This part carries the optics of a 2500-line encoder at the rear of a motor. Heights count from its seat on the bracket, radii from the shaft's axis.

The bracket has a 41.4 bore, true to the bearing, open at the seat with a 0.4 chamfer. In it a plate lies 1.0 below the seat; its three screw heads, at 0°, 120° and 240°, stay inside radius 19.3 and rise 1.1 above the seat. Two M2.5 threads lie at radius 23.4, at 180° and −15°. A glass disc of 35 mm turns with its front face at 5.7, on a hub flange of 20 mm that begins at 4.5. Its track is at radius 14.5. There, at 300°, an LED (4.7 can, 3.6 high, legs led outward) must shine through a 5.4 × 7 × 0.5 glass mask, which stays 0.3 from the disc. A round board, 24 in radius and 1.6 thick, lies at 8.5 and holds the receiver; it needs three fixings at radius 21 (30°, 150°, 270°) and exact placing. Keep dust off the disc. Nothing loads it but its screws. The motor gets warm.

Everything here is about position, so one moulding holds LED, mask and board, and the mould's core forms all three places together. Glass-filled PBT stays stiff and true when warm.

A lip 0.9 deep presses into the bracket's bore with 0.06, which centres the holder on the shaft; the two screws only hold it down. The bore's 0.4 chamfer leads the lip in well enough, so the lip's own is only 0.1, for a grip of 0.4. With a chamfer of 0.3 the lip would grip over only 0.2, and a bore chamfered a little too deep would use that up. The base is 2 thick.

The LED stands in a boss on a floor at 1.0. The mask's pocket has its floor at 4.9, so the mask's face comes to 5.4, 0.3 from the disc. The pocket is 0.15 larger than the mask, which is pushed against two of its walls and bonded.

Three 5 mm posts carry the board at 8.5, with pilot holes for tapping screws. Two 2 mm dowels on posts of their own place it. A wall 1.3 thick at radius 19.5 rings the disc with 2 mm of air (about 1 at the three posts), but for a slot for the LED's legs, and stops 1 mm under the board.

CAD program (build123d, mm):

```python
"""Sensor holder. Its lip is pressed into the rear bracket's ring, which is bored with the bearing seat. The mask lies over the LED, against two walls of its pocket; two dowels place the board.

z = 0 is the seat, but DISC_H, MASK_SEAT, LED_FLOOR, LED_BOSS_END and BOARD_H count from the bracket's rear face, which lies RING_H below the seat. HOLDER_SCREW_ANGLES are as seen from the motor's front."""

from math import cos, radians, sin, tan
from build123d import *

DRAFT = 1
LEAD_IN = 0.4
M25_CLEAR = 2.9
RING_IN_R = 20.7
RING_H = 1.5
HOLDER_SCREW_R, HOLDER_SCREW_ANGLES = 23.4, (0, 195)
DISC_H = 7.2
TRACK_R, SENSOR_ANGLE = 14.5, 300
MASK_L, MASK_W, MASK_T, MASK_GAP, MASK_ROOM = 5.4, 7, 0.5, 0.3, 0.15
HOLDER_R, HOLDER_T, DUST_WALL_R, DUST_WALL, HOLDER_PRESS, HOLDER_LIP = 25.9, 2, 19.5, 1.3, 0.06, 0.9
POST_R, POST_D, POST_ANGLES, POST_PILOT, POST_PILOT_DEPTH = 21, 5, (30, 150, 270), 1.85, 7.1
DOWEL_ANGLES = (330, 210)
DOWEL_D = 2
DOWEL_POST_D = 3.6
DOWEL_PROUD = 1
LED_D = 4.7
LED_FLOOR = 2.5
LED_PLAY = 0.1
LED_BOSS_IN = 3.9
LED_BOSS_W = 9.4
LED_BOSS_END = 6.75
LED_SLOT = 3.6
BOARD_H = 10
BOARD_T = 1.6
MASK_SEAT = DISC_H - MASK_GAP - MASK_T
STANDING, HANGING = (Align.CENTER, Align.CENTER, Align.MIN), (Align.CENTER, Align.CENTER, Align.MAX)


def polar(r, angle):
    return r * cos(radians(angle)), r * sin(radians(angle))


def lean(height, angle=DRAFT):
    """How far a drafted wall moves over that height."""
    return height * tan(radians(angle))


def outline(points, plane=Plane.XY):
    """A polygon; a third number rounds that corner."""
    with BuildSketch(plane) as sketch:
        with BuildLine():
            Polyline(*[p[:2] for p in points], close=True)
        make_face()
        for u, v, radius in (p for p in points if len(p) == 3):
            fillet(sketch.vertices().sort_by_distance((u, v, 0))[0], radius)
    return sketch.sketch


def half_section(points):
    """The (radius, z) section of a round shape."""
    return outline(points, Plane.XZ)


HOLDER_HOLES = [polar(HOLDER_SCREW_R, 180 - a) for a in HOLDER_SCREW_ANGLES]
DOWELS = [polar(POST_R, a) for a in DOWEL_ANGLES]
LIP_R, SENSOR_SPOT = RING_IN_R + HOLDER_PRESS / 2, Location((*polar(TRACK_R, SENSOR_ANGLE), 0), SENSOR_ANGLE)

wall_out, top = DUST_WALL_R + DUST_WALL, BOARD_H - RING_H
led, floor, boss = Plane(SENSOR_SPOT), LED_FLOOR - RING_H, LED_BOSS_END - RING_H
r, tip = DOWEL_D / 2, top + BOARD_T + DOWEL_PROUD
with BuildPart() as dowel:
    revolve(half_section([(0, 0), (DOWEL_POST_D / 2 + lean(top), 0), (DOWEL_POST_D / 2, top - 0.3), (r, top - 0.3), (r, tip - 0.7), (r - LEAD_IN, tip), (0, tip)]))
with BuildPart() as part:
    # the bore's chamfer leads the lip in, so the lip's own is small and leaves it more grip
    revolve(half_section([(DUST_WALL_R + 0.05, -HOLDER_LIP), (LIP_R - 0.1, -HOLDER_LIP), (LIP_R, 0.1 - HOLDER_LIP), (LIP_R, 0), (HOLDER_R, 0), (HOLDER_R - lean(HOLDER_T), HOLDER_T),
                          (wall_out, HOLDER_T), (wall_out - 0.1, top - 1), (DUST_WALL_R + 0.15, top - 1), (DUST_WALL_R, 0)]))
    with Locations(*[polar(POST_R, a) for a in POST_ANGLES]):
        Cone(POST_D / 2 + lean(top), POST_D / 2, top, align=STANDING)
    with Locations(*DOWELS):
        add(dowel.part)
    with BuildSketch(led):
        with Locations((-LED_BOSS_IN, 0)):
            RectangleRounded(LED_BOSS_IN + wall_out - TRACK_R - 0.8, LED_BOSS_W, 1, align=(Align.MIN, Align.CENTER))
    extrude(amount=boss, taper=DRAFT)
    with BuildSketch(led.offset(floor)):
        Circle((LED_D + LED_PLAY) / 2)
        Rectangle(HOLDER_R, LED_SLOT, align=(Align.MIN, Align.CENTER))
    extrude(amount=top, taper=-0.6, mode=Mode.SUBTRACT)
    with BuildSketch(led.offset(MASK_SEAT - RING_H)):
        with Locations((MASK_ROOM / 2, MASK_ROOM / 2)):
            Rectangle(MASK_L + MASK_ROOM, MASK_W + MASK_ROOM)
    extrude(amount=MASK_T, mode=Mode.SUBTRACT)
    with Locations(*[(*polar(POST_R, a), top) for a in POST_ANGLES]):
        Cone(POST_PILOT / 2 - 0.06, POST_PILOT / 2, POST_PILOT_DEPTH, align=HANGING, mode=Mode.SUBTRACT)
    with Locations(*HOLDER_HOLES):
        Cone(M25_CLEAR / 2 - 0.1, M25_CLEAR / 2 - 0.05, HOLDER_T, align=STANDING, mode=Mode.SUBTRACT)

result = part.part
```
